We need 100,000 canopies a year for a 33 g toy quadcopter. The canopy covers the electronics and holds four motors against their thrust of 12 g each and against 1.3 N in a fall. Datum: the floor under the craft's centre, z up, nose to -y. The motor cans, 6 mm across and 15 mm long, stand at x, y = ±22 with front faces at z = 31.2, and need cooling air. Propeller hubs start at z = 32.8.

The lower shell meets it at z = 18, with a spring loop outside each motor: inner face 5.9 mm from the motor axis, slot 2.4 mm wide, upper edge at z = 23. Screws of 1.4 mm come up at x, y = ±13.6 through a board whose top is at z = 18.8, and end at z = 22.8. A charging socket faces +x at y = 4, and a switch lever sweeps 4 mm at the tail. Two lamps on the board must be seen: the status lamp from behind, at x = -6, and the charging lamp from above, at x = 7.5, y = -4.5. The nose takes a 7 mm barrel centred at z = 21.5, with a flange 9 x 5 x 1 mm.

The canopy is one polypropylene moulding with 0.8 mm walls, open downward. Charging socket, switch and nose have windows that run down to the seam, so the mould opens straight and needs no slides. The frame round the nose narrows upward outside, but inside the canopy its back and sides lean 0.6° the other way and run on up into the roof, so the core draws out downward. If they narrowed upward there too, they would hook on the core by 0.09 mm. Top corners that stopped short of the roof would also catch the core's steel above them, on a ledge up to 0.7 mm deep.

In each pod four ribs guide the can over 8.5 mm. They taper by 0.5° to 5.9 mm across at the top, so the motor slides in easily and is gripped at the end of its travel. A lip above takes the thrust. Air needs a way past the can, so four notches between the ribs reach 3.4 mm from the axis, 0.4 mm beyond the can's side.

A barb on each pod catches the spring loop by about 0.3 mm and holds the shells together until the screws are in. The screw bosses have 1.1 mm pilots, and their cores run on to 9.3 mm deep to lessen sink marks on the roof. Faint ones may still show, as the boss walls are 1.1 mm thick where they meet the 0.8 mm roof. The pods end at z = 32, which leaves 0.8 mm under each hub.

The part in CadQuery (millimetres):

```python
"""Upper shell."""

import math
import cadquery as cq

DRAFT = 1  # degrees, on moulded walls
FINE_DRAFT = 0.6  # degrees, on ribs and bosses
PILOT_D = 1.1
CLEAR_D = 1.6
LEAD_IN = 0.3
BODY_SCREW_XY = 13.6
MOTOR_XY = 22
WALL = 0.8
SEAM = 18
WAIST_SKEW = 0.06  # the body is so much wider, and shorter, than its mean waist
WAIST = 14.3  # from the middle to the seam, between two arms
NECK = 4.3  # half width of an arm at the seam
CANOPY_H = 12.5
RIDGE_REACH = 17.5  # where the ridge of an arm lies 1 under the crown
VENT_AT = (22.4, 24.3)  # along each arm
VENT = (0.8, 2.8)
PINHOLE = (7.5, -4.5)  # over the lamp that also shows charging
PINHOLE_D = 1
SOCKET_Y = 4  # the window in the left flank
SOCKET_WINDOW = (9, 5.2)
SWITCH_WINDOW = (6, 4.8)  # in the tail
LAMP_WINDOW = (2.4, 2)  # beside it, so that the pilot sees the status lamp and knows the tail by it
BOSS_D = 3
PILOT_DEPTH = 3.2
CORE_DEPTH = 9.3  # the pin runs on, so that the boss leaves a fainter sink mark
POD_R = 5.7
POD_TOP = 32
POD_MOUTH_D = 4.6
POD_WAIST = (5.45, 24.5)  # radius and height on the upper pod's flank
POD_SHOULDER = (4.7, 29.4)
COLLAR_R = 4.2
AIR_NOTCH = (3.4, 1.6)  # reach and width of four notches round the mouth: the propeller blows along the can and out through the arm
POD_RIB = 0.8  # four in each half of a pod
SEAT_L = 8.5  # the upper ribs guide over half of the can, and grip its first 5.7
SEAT_DRAFT = 0.5
MOTOR_GRIP = 0.1  # over their tips, under the lip
LATCH_SLOT = 2.4
LATCH_GAP = 0.15
LATCH_CATCH = 23
LATCH_PLAY = 0.2  # over the barb, so that it catches at any tolerance
BARB = 0.4
NOSE_D = 7
NOSE_Z = SEAM + NOSE_D / 2
NOSE_Y = -14  # face of the surround
NOSE_WALL = 1
SURROUND = (11.2, 8.2)
EAR = (9, 5)  # flange of the plug
PLUG_PLAY = 0.15
MOTOR_D = 6
MOTOR_Z = POD_TOP - WALL
BOARD_T = 0.8
BOARD_X = 13.6
BOARD_Y = 12.2
LAMP_AT = (-6, 12.4)
MOTOR_R = MOTOR_XY * math.sqrt(2)
BODY_SCREW_R = BODY_SCREW_XY * math.sqrt(2)
BOARD_TOP = SEAM + BOARD_T
ARMS = (-45, 225, 135, 45)


def polar(radius, angle, z=0.0, across=0.0):
    """A point so far out along a direction, and so far to the left of it."""
    sine, cosine = math.sin(math.radians(angle)), math.cos(math.radians(angle))
    return cq.Vector(radius * cosine - across * sine, radius * sine + across * cosine, z)


def lean(height, angle=DRAFT):
    return height * math.tan(math.radians(angle))


def x_section(z, waist, neck, reach):
    """One level of the body: four arms that flow into each other at the waist."""
    def flank(width, side):
        root = width / math.sqrt(2)
        flare = root - neck
        for t in (0, 0.16, 0.36, 0.58, 0.78, 0.93):
            run = t * (reach - root)
            yield root + run, side * (root - flare * (1 - math.exp(-run / flare))) * math.sqrt(1 - t**7)

    points = []
    for arm, skew in zip((45, 135, 225, 315), (WAIST_SKEW, -WAIST_SKEW) * 2):
        outline = [*flank(waist * (1 + skew), -1), (reach, 0), *list(flank(waist * (1 - skew), 1))[:0:-1]]
        points += [polar(along, arm, z, across) for along, across in outline]
    points = points[12:] + points[:12]  # it closes at the tail
    return cq.Wire.assembleEdges([cq.Edge.makeSpline(points, periodic=True, parameters=list(range(len(points) + 1)))])


def canopy_form(inset):
    """The upper skin, or the room that lies inset under it: a low dome whose four ridges fall to the pods."""
    height, levels = CANOPY_H - inset, []
    for turn in range(0, 85, 7):
        sine, cosine = math.sin(math.radians(turn)), math.cos(math.radians(turn))
        waist = (WAIST - inset) * cosine * (1 + 0.35 * sine**2) - lean(height * sine)
        ridge = RIDGE_REACH * math.sqrt(height * (1 - sine))
        reach = (ridge**-6 + (MOTOR_R + 1 - inset) ** -6) ** (-1 / 6)
        levels.append(x_section(SEAM + height * sine, waist, (NECK - inset * (1 + 0.3 * sine)) * cosine * (1 + 0.15 * sine**2) - lean(height * sine * cosine), reach))
    return cq.Workplane(obj=cq.Solid.makeLoft(levels))


def on_arms(shape, along=MOTOR_R):
    """A copy on each arm, at the motor unless told otherwise, with its +x pointing out along the arm."""
    places = [cq.Location(polar(along, arm), cq.Vector(0, 0, 1), arm) for arm in ARMS]
    return shape.newObject([solid.moved(place) for place in places for solid in shape.vals()])


def upper_pod_form():
    return (
        cq.Workplane("XZ")
        .moveTo(POD_R, SEAM)
        .threePointArc(POD_WAIST, POD_SHOULDER)
        .lineTo(COLLAR_R + 0.1, POD_SHOULDER[1] + 0.3)
        .lineTo(COLLAR_R, POD_TOP)
        .lineTo(0, POD_TOP)
        .lineTo(0, SEAM)
        .close()
        .revolve(360, (0, 0), (0, 1))
        .edges(">Z")
        .fillet(1.1)
    )


def upper_pod_room():
    """The room in an upper pod, under the lip that stops the motor."""
    collar = COLLAR_R - WALL
    return (
        cq.Workplane("XZ")
        .polyline([(0, SEAM - 1), (POD_R - WALL + 0.02, SEAM - 1), (POD_WAIST[0] - WALL, POD_WAIST[1]), (POD_SHOULDER[0] - WALL, POD_SHOULDER[1] - 0.4), (collar + 0.05, POD_SHOULDER[1] + 0.1),
                   (collar, MOTOR_Z - 0.4), (collar - 0.4, MOTOR_Z), (0, MOTOR_Z)])
        .close()
        .revolve(360, (0, 0), (0, 1))
    )


def upper_pod_ribs():
    """Four ribs that lead the can in and grip it, with air between them."""
    tip, low = (MOTOR_D - MOTOR_GRIP) / 2, MOTOR_Z - SEAT_L
    foot = cq.Vector(0, 0, low)
    rib = (
        cq.Workplane("XY", origin=(tip - 0.1, 0, low))
        .rect(POD_R - WALL - tip + 0.15, POD_RIB, centered=(False, True))
        .extrude(SEAT_L + 0.1, taper=-FINE_DRAFT)
        .cut(cq.Solid.makeCone(tip + lean(SEAT_L, SEAT_DRAFT), tip - lean(0.1, SEAT_DRAFT), SEAT_L + 0.1, foot))
        .cut(cq.Solid.makeCone(tip + 0.5, tip, 0.8, foot))  # lead-in
    )
    return on_arms(rib, 0)


def window(at, width, height):
    """The outline of a notch that narrows upward from just under the seam."""
    foot, top = width / 2, width / 2 - lean(height + 1, 2)
    return [(at - foot, SEAM - 1), (at + foot, SEAM - 1), (at + top, SEAM + height), (at - top, SEAM + height)]


def flank_windows():
    """Notches that are open to the seam: charging socket, switch, status lamp and nose."""
    socket = cq.Workplane("YZ", origin=(BOARD_X - 4, 0, 0)).polyline(window(SOCKET_Y, *SOCKET_WINDOW)).close().extrude(9)
    tail = (
        cq.Workplane("XZ", origin=(0, BOARD_Y - 1, 0))
        .polyline(window(0, *SWITCH_WINDOW)).close()
        .polyline(window(LAMP_AT[0], *LAMP_WINDOW)).close()
        .extrude(-5)
    )
    nose = nose_outline(PLUG_PLAY, NOSE_Y - 1, 1).extrude(-(3 * NOSE_WALL + 3))
    return socket.union(tail).union(nose)


def nose_outline(grow, y, below=0):
    """The round-topped panel round the nose barrel, standing on the seam."""
    r = NOSE_D / 2 + grow
    foot = r + lean(NOSE_Z - SEAM + below, 2)
    return (
        cq.Workplane("XZ", origin=(0, y, 0))
        .moveTo(-r, NOSE_Z)
        .lineTo(-foot, SEAM - below)
        .lineTo(foot, SEAM - below)
        .lineTo(r, NOSE_Z)
        .threePointArc((0, NOSE_Z + r), (-r, NOSE_Z))
        .close()
    )


barb = (
    cq.Workplane("XY", origin=(0, 0, SEAM))
    .rect(POD_R + LATCH_GAP + BARB + 0.1, LATCH_SLOT - 0.4, centered=(False, True))
    .extrude(LATCH_CATCH - SEAM - LATCH_PLAY, taper=DRAFT)
)

footprint = (SURROUND[0], 3 * NOSE_WALL + 0.15)
surround = (
    cq.Workplane("XY", origin=(0, NOSE_Y, SEAM))
    .rect(*footprint, centered=(True, False))
    .extrude(SURROUND[1], taper=FINE_DRAFT)
    .edges("|Y").edges(">Z")
    .fillet(2.5)
)
# inside the canopy it widens upward, into the roof, so that the core draws out
widening = 2 * lean(CANOPY_H, FINE_DRAFT)
panel = (
    cq.Workplane("XY", origin=(0, NOSE_Y + footprint[1] / 2, SEAM))
    .rect(*footprint)
    .workplane(offset=CANOPY_H)
    .rect(footprint[0] + widening, footprint[1] + widening)
    .loft(ruled=True)
)

# screw bosses
boss = cq.Workplane(obj=cq.Solid.makeCone(BOSS_D / 2, BOSS_D / 2 + lean(12, FINE_DRAFT), 12, cq.Vector(0, 0, BOARD_TOP)))
pilot = (
    cq.Workplane("XZ", origin=(0, 0, BOARD_TOP))
    .polyline([
        (0, 0),
        (CLEAR_D / 2, 0),
        (PILOT_D / 2, LEAD_IN),
        (PILOT_D / 2, PILOT_DEPTH),
        (PILOT_D / 2 - lean(PILOT_DEPTH, FINE_DRAFT), PILOT_DEPTH),
        (PILOT_D / 2 - lean(CORE_DEPTH, FINE_DRAFT), CORE_DEPTH),
        (0, CORE_DEPTH),
    ])
    .close()
    .revolve(360, (0, 0), (0, 1))
)

room = (
    canopy_form(WALL)
    .union(on_arms(upper_pod_room()))
    .cut(on_arms(upper_pod_ribs()))
    .cut(on_arms(boss, BODY_SCREW_R))
    .cut(panel)
)

# the groove that the plug's flange wedges in
groove = (
    cq.Workplane("XY", origin=(0, NOSE_Y + 1.5 * NOSE_WALL + 0.05, SEAM))
    .rect(EAR[0] + 2 * PLUG_PLAY + 0.1, NOSE_WALL + lean(EAR[1], FINE_DRAFT))
    .extrude(EAR[1] + PLUG_PLAY, taper=FINE_DRAFT)
)

top = cq.Workplane("XY", origin=(0, 0, POD_TOP))
notch = top.rect(2 * AIR_NOTCH[0], AIR_NOTCH[1]).extrude(-2 * WALL, combine=False).edges("|Z").fillet(0.5)
mouth = (
    cq.Workplane("XY", origin=(0, 0, POD_TOP))
    .circle(POD_MOUTH_D / 2)
    .extrude(-2 * WALL)
    .union(notch)
    .union(notch.rotate((0, 0, 0), (0, 0, 1), 90))
)
vent = cq.Workplane("XY", origin=(0, 0, POD_TOP)).rect(*VENT).extrude(-7).edges("|Z").fillet(0.3)
pinhole = cq.Workplane("XY", origin=(*PINHOLE, POD_TOP)).circle(PINHOLE_D / 2).extrude(-7)

shell = (
    canopy_form(0)
    .union(on_arms(upper_pod_form().union(barb)))
    .cut(room)
    .union(surround)
    .cut(flank_windows())
    .cut(groove)
    .cut(on_arms(pilot, BODY_SCREW_R))
    .cut(on_arms(mouth))
)
for along in VENT_AT:
    shell = shell.cut(on_arms(vent, along))

result = shell.cut(pinhole)
```
